On each side of a small wheeled robot, a rocking beam carries a drive wheel. Something soft must end its upward swing under the deck.

- Datum: the flat underside of the deck, at a point 126 mm behind the beam's pivot.
- At the end of travel, the beam's flat top face lies 34.1 mm below the datum. It leans 7 degrees there, and is lower toward the pivot.
- The beam is 32 mm wide. At the end of travel its top face ends 8.3 mm behind the datum point.
- A sprung plunger also presses on the beam's tail. It goes solid once the beam has risen 1 mm further at the datum point, so the stop may yield no more than that.
- Worst load: half the loaded robot, 515 N, on a wheel 82 mm behind the pivot, which gives 335 N here.
- Indoor use, some oil from the bushes nearby.
- 1,000 a year.

The beam arrives leaning, so a square-ended block would take the blow on one edge. I cut one end at 7 degrees, so that the face lands flat.

The block, 20 x 18 mm, is sawn from 20 mm sheet of polyurethane, 95 Shore A, which needs no mould and stands up to oil. It is 34.1 mm long on its centre line, about 35.2 mm on the pivot side and 33 mm on the other. At 20 mm wide it leaves 6 mm of the beam free on each side, and at the rear it overhangs the end of the beam's top face by less than 1 mm.

335 N on 360 mm² is 0.93 MPa. NBR of 70 Shore A has a modulus of about 5 MPa, so 34.1 mm of it would yield some 6 mm, where only 1 mm is free: the swing would end hard, on the plunger. The polyurethane, at about 40 MPa, yields 0.8 mm. That leaves 0.2 mm, so a block may be cut a little long, but not short. How far the polyurethane yields at that load is still to be tested.

The part in CadQuery (millimetres):

```python
"""Bump stop, drawn upside down: z = 0 is the end on the deck's underside, z points down to the beam and y toward its pivot."""

import math
import cadquery as cq

DECK_Z = 178
WHEEL_D = 170
AXLE_FLATS = 14
ROCKER_H = 50
FULCRUM_Y = 142
FULCRUM_Z = 98
NOSE_DOWN = 7
CLAMP_GAP = 0.2
ROCKER_LOW = WHEEL_D / 2 - AXLE_FLATS / 2 + CLAMP_GAP
STOP, STOP_Y = (20, 18), 16


def tan(degrees):
    return math.tan(math.radians(degrees))


def tail_at(z, angle):
    """The height of a face of the rocker at the stops, when its nose is up by this angle."""
    return FULCRUM_Z + (z - FULCRUM_Z) / math.cos(math.radians(angle)) + (STOP_Y - FULCRUM_Y) * tan(angle)


BUMP_STOP_L = round(DECK_Z - tail_at(ROCKER_LOW + ROCKER_H, -NOSE_DOWN), 1)
length = BUMP_STOP_L
angle = NOSE_DOWN

half = STOP[1] / 2
# polyurethane of 95 Shore A: softer rubber would let the plunger go solid
stop = (
    cq.Workplane("YZ")
    .polyline([(-half, 0), (half, 0), (half, length + half * tan(angle)), (-half, length - half * tan(angle))])
    .close()
    .extrude(STOP[0] / 2, both=True)
)

result = stop
```
